To lock a drone's folding arm for flight, a ring nut must pull the arm's end against the frame's sleeve. The datum is the sleeve's flange face. From there its M94 × 3 outside thread runs from 6 to 28 mm. The arm's head, 90.5 mm across, ends in a bronze thrust face at 81 mm, 80.4 to 89.6 mm in diameter; beyond it runs an 80 mm tube. The sleeve's thread is anodised 7075; thread and bronze face are greased. The nut must give at least 27 kN, and bear 40 kN, when tightened to 400 N m with a pin spanner for 110 to 115 mm rings with 8 mm pins. A sprung pawl, 5.4 mm wide, stands 4.5 mm out of the flange at 52 mm radius and should stop the nut from loosening. Gloved hands run it on and off in rain, and once loose it must stay where it is put on the tube. 240 a year.

The nut needs a thread at one end and an inward lip at the other, true to each other, so both are cut in one chucking from 7075. Its thread is anodised, as bare aluminium would gall on the sleeve. It is 107 mm long. The lip bears on the bronze face over about 1,100 mm², or 36 MPa at 40 kN. Greased, at a friction of 0.15 to 0.1, 400 N m give 27 to 40 kN; dry, at 0.2, they would give only 20 kN.

The body is 100 mm across with a 90.8 mm bore. Twelve flutes, 1.5 mm deep, give gloves a grip and leave at least 3.1 mm of wall: at most 44 MPa of direct pull. The thread end widens to 110 mm for the spanner. Its four holes are 4.5 mm deep and stop 3.5 mm short of the thread.

In the end face, 36 notches, each 6 mm wide, let the pawl catch every 10°, or 0.08 mm of travel. That keeps the nut from running off, but not from going slack: at 40 kN nut, sleeve and arm give by only about 0.04 mm together, so the clamping force can be gone before the pawl catches. More notches don't cure this: fewer than 50 of 6 mm go round the thread, and 50 would still be 0.06 mm of travel apart. Nor does a finer pawl: 400 N m may give just 27 kN, and any step back then falls short. Friction must hold it, and takes about 360 N m to overcome; before each flight the nut must be checked with the spanner at 400 N m. So the pawl misses its need, and the lead engineer must choose: accept it as a guard against running off only, with that check before each flight, or change the brief to a lock without steps, such as clamp screws, which the crew would have to set on every arm. A groove near the outer end holds an O-ring that grips the tube, so the loosened nut does not slide about.

CAD program (CadQuery, mm):

```python
"""Lock collar. z = 0 is its thread end, 2 mm outward of the sleeve's flange face when tight.

The places 886 to 993 are distances from the drone's centre; the flange face lies at 884.
"""

import math
import cadquery as cq

THREAD_D = 94
THREAD_RELIEF = 6
HEAD_D = 90.5
HEAD_PLAY = 0.3
SPANNER_HOLES, SPANNER_R, SPANNER_D, SPANNER_DEEP = 4, 899, 8, 4.5  # for a pin spanner DIN 1810 B 110 to 115
TUBE_FROM = 965
COLLAR_FROM, COLLAR_TO, COLLAR_D, COLLAR_RING, RING_TO, THREAD_TO, LIP_BORE = 886, 993, 100, 110, 908, 911, 80.8  # tight, it has 2 mm left to take up
FLUTES, FLUTE_D, FLUTE_DEEP, FLUTE_FROM = 12, 20, 1.5, 921
SEAL_R = 987
SEAL_GROOVE = (84.2, 3.4)
NOTCHES, NOTCH_W, NOTCH_DEEP = 36, 6, 5  # a pawl under the arm clicks over these as the collar is tightened, and bars its way back
CATCH_R = 52
CATCH_D = 8


def polar(r, angle):
    return r * math.cos(math.radians(angle)), r * math.sin(math.radians(angle))


def facing(origin, normal):
    """The place of a screw or hole whose head looks along normal."""
    return cq.Plane(origin=origin, normal=normal)


def ring_of(points):
    """A half section (radius, z), revolved about z."""
    return cq.Workplane("XZ").polyline(points).close().revolve(360, (0, 0, 0), (0, 1, 0))


FLUTE_R = COLLAR_D / 2 - FLUTE_DEEP + FLUTE_D / 2
SPANNER_MOUTHS = [((*polar(COLLAR_RING / 2, a), SPANNER_R - COLLAR_FROM), (*polar(1, a), 0)) for a in range(45, 360, 360 // SPANNER_HOLES)]


def collar_section(core=THREAD_D / 2):
    """A union nut from z = 0: it screws onto the root sleeve, and its lip draws the arm fitting against the joint face."""
    z, lip, bore, relief = lambda r: r - COLLAR_FROM, LIP_BORE / 2, (HEAD_D + HEAD_PLAY) / 2, THREAD_TO + THREAD_RELIEF
    return [(core, THREAD_D / 2 + 0.5 - core), (THREAD_D / 2 + 0.5, 0), (COLLAR_RING / 2 - 0.3, 0), (COLLAR_RING / 2, 0.3), (COLLAR_RING / 2, z(RING_TO)), (COLLAR_D / 2, z(FLUTE_FROM) - 2),
            (COLLAR_D / 2, z(COLLAR_TO) - 3), (COLLAR_D / 2 - 3, z(COLLAR_TO)), (lip + 0.5, z(COLLAR_TO)), (lip, z(COLLAR_TO) - 0.5), (lip, z(TUBE_FROM) + 0.3), (lip + 0.3, z(TUBE_FROM)),
            (bore, z(TUBE_FROM)), (bore, z(relief)), (core, z(relief))]


z = lambda r: r - COLLAR_FROM
seal_groove = cq.Workplane("XY", origin=(0, 0, z(SEAL_R) - SEAL_GROOVE[1] / 2)).circle(SEAL_GROOVE[0] / 2).extrude(SEAL_GROOVE[1])
flutes = (
    cq.Workplane("XY", origin=(0, 0, z(FLUTE_FROM)))
    .polarArray(FLUTE_R, 0, 360, FLUTES)
    .circle(FLUTE_D / 2)
    .extrude(z(COLLAR_TO))
)
notches = cq.Workplane("XY").polarArray(CATCH_R, 0, 360, NOTCHES).rect(2 * CATCH_D, NOTCH_W).extrude(NOTCH_DEEP)

collar = ring_of(collar_section()).cut(seal_groove).cut(flutes).cut(notches)
for mouth in SPANNER_MOUTHS:
    collar = collar.cut(cq.Workplane(facing(*mouth)).circle(SPANNER_D / 2).extrude(-SPANNER_DEEP))

result = collar
```
